A vehicle's electrical cabinet has two rear doorways, left and right, each 820 mm high. Design one leaf that serves both. Air should enter low through one leaf and leave high through the other.

From the leaf's centre, the opening runs 407 mm to the lock side, 413 mm to the hinge side, and 410 mm up and down. The hinge line is 435 mm out, with weld-on hinges at 290 mm above and below. The quarter-turn lock sits 377 mm out at mid height, with M4 screws 48 mm apart.

Each leaf has a 120 mm fan on a 105 mm square of M4 screws, 250 mm from the centre. Rain hoods, held by M4 screws on 282 x 182 mm, cover both air openings at ±250 mm. A foam seal, 25 mm thick, wants squeezing by a third. An M6 earth stud is needed. Outdoor use; 200 leaves a year.

Turning the leaf over puts its fan low on one side and high on the other, so one pattern gives the cross-flow, provided that the low fan is mounted to blow in and the high one, the other way round, to blow out. Hinges and lock lie on or evenly about mid height and still fit.

The leaf is a tray of 2 mm S235, laser-cut with all its openings and bent on four sides. It measures 854 x 864 mm and laps the opening by 14 mm at the hinges, 20 mm at the lock and 22 mm above and below. The flanges make it 18 mm deep. They stiffen the sheet and leave 16 mm for the 25 mm seal, which squeezes it by about a third.

Seven slots of 88 x 8 mm face the fan. The other opening has eighteen of 110 x 6 mm, with more than twice the area, so it throttles the fan little. Hoods and lock screw into pressed-in nuts, which need only 5.4 mm holes.

The part in build123d (millimetres):

```python
"""Door."""

import math
from functools import cache
from build123d import *

def corners_of(width, height):
    return [(a * width / 2, b * height / 2) for a in (-1, 1) for b in (-1, 1)]


CLEAR = {3: 3.4, 4: 4.5, 5: 5.5, 6: 6.6, 8: 9, 10: 11, 12: 13.5, 16: 17.5, 20: 22, 24: 26}  # ISO 273 medium
NUT_HOLE = {4: 5.4, 6: 8.7}
STUD_D = 6
SIDES = (1, -1)
CAB_T = 2
DOOR_Y = (80, 934)
DOOR_H = 864
DOOR_DEEP = 18
DOOR_W, DOOR_MID = DOOR_Y[1] - DOOR_Y[0], sum(DOOR_Y) / 2
LOCK_Y = 130
FAN_UP = 250
RAIN_HOOD_SCREWS = corners_of(282, 182)
DOOR_STUD = (DOOR_W / 2 - 110, 0)
HERE, CUT = Location(), Mode.SUBTRACT


def outline(*corners):
    """A face through corners (x, y) or (x, y, radius)."""
    runs = []
    for before, corner, after in zip((corners[-1], *corners), corners, (*corners[1:], corners[0])):
        point, radius = Vector(corner[:2]), corner[2] if len(corner) > 2 else 0
        back, on = (Vector(before[:2]) - point).normalized(), (Vector(after[:2]) - point).normalized()
        half = math.radians(back.get_angle(on)) / 2
        runs.append([point + back * (radius / math.tan(half)), point + (back + on).normalized() * (radius / math.sin(half) - radius), point + on * (radius / math.tan(half))] if radius else [point])
    edges = []
    for run, following in zip(runs, (*runs[1:], runs[0])):
        edges += [Edge.make_three_point_arc(*run)] if len(run) > 1 else []
        edges += [Edge.make_line(run[-1], following[0])] if (run[-1] - following[0]).length > 1e-6 else []
    return Face(Wire(edges))


def rectangle(width, height, radius=0, at=(0, 0)):
    return outline(*[(at[0] + a * width / 2, at[1] + b * height / 2, radius) for a, b in ((-1, -1), (1, -1), (1, 1), (-1, 1))])


def axis_of(at):
    return Plane(at).z_dir


def pad(face, start, end, at=HERE, mode=Mode.ADD):
    """Extrudes a sketch from start to end along the z axis of at."""
    extrude(at * Pos(0, 0, start) * face, end - start, dir=axis_of(at), mode=mode)


def holes(points, diameter, depth, at=HERE):
    """Holes that go down from the face at."""
    with Locations(*[at * Pos(*p) for p in points]):
        Cylinder(diameter / 2, depth, align=(Align.CENTER, Align.CENTER, Align.MAX), mode=CUT)


def flange(a, b, thickness, length, angle=90, flare=(0, 0)):
    """Folds a flange down from the edge a to b of a sheet that lies under z = 0 and to the left of that edge."""
    way = (Vector(b) - Vector(a)).normalized()
    edge, span = Location(Plane(Vector(a), x_dir=way)), (Vector(b) - Vector(a)).length
    arc = edge * Plane.XZ.location * rectangle(span - 1, thickness, at=(span / 2, -thickness / 2))
    revolve(arc, Axis((edge * Pos(0, 0, -2 * thickness)).position, way), angle)
    leaf = edge * Pos(0, 0, -2 * thickness) * Rot(angle, 0, 0)
    pad(outline((0.5, 0), (0.5 - flare[0], -length), (span - 0.5 + flare[1], -length), (span - 0.5, 0)), thickness, 2 * thickness, leaf)


def tray(width, height, thickness, depth):
    """A panel with four flanges; the sizes are outside ones."""
    x, y = width / 2 - 2 * thickness, height / 2 - 2 * thickness
    pad(rectangle(2 * x, 2 * y), -thickness, 0)
    for a, b in (((-x, -y), (x, -y)), ((x, -y), (x, y)), ((x, y), (-x, y)), ((-x, y), (-x, -y))):
        flange(a, b, thickness, depth - 2 * thickness)


FAN_SCREWS, LOCK_SCREWS = corners_of(105, 105), [(0, -24), (0, 24)]


@cache
def make_door():
    """x points to the hinges; turned over, it serves on the other side, so that air comes in low and leaves high."""
    with BuildPart() as part:
        tray(DOOR_W, DOOR_H, CAB_T, DOOR_DEEP)
        with BuildSketch():
            with Locations((0, FAN_UP)), GridLocations(0, 14, 1, 7):
                SlotOverall(88, 8)
            with Locations((0, -FAN_UP)), GridLocations(125, 14, 2, 9):
                SlotOverall(110, 6)
            with Locations((LOCK_Y - DOOR_MID + 10, 0)):
                RectangleRounded(66, 26, 5)
        extrude(amount=-CAB_T, mode=CUT)
        holes(FAN_SCREWS, CLEAR[4], CAB_T, Pos(0, FAN_UP))
        holes(LOCK_SCREWS, NUT_HOLE[4], CAB_T, Pos(LOCK_Y - DOOR_MID, 0))
        holes([DOOR_STUD], STUD_D, CAB_T)
        for side in SIDES:
            holes(RAIN_HOOD_SCREWS, NUT_HOLE[4], CAB_T, Pos(0, side * FAN_UP))
    return part.part


result = make_door()
```
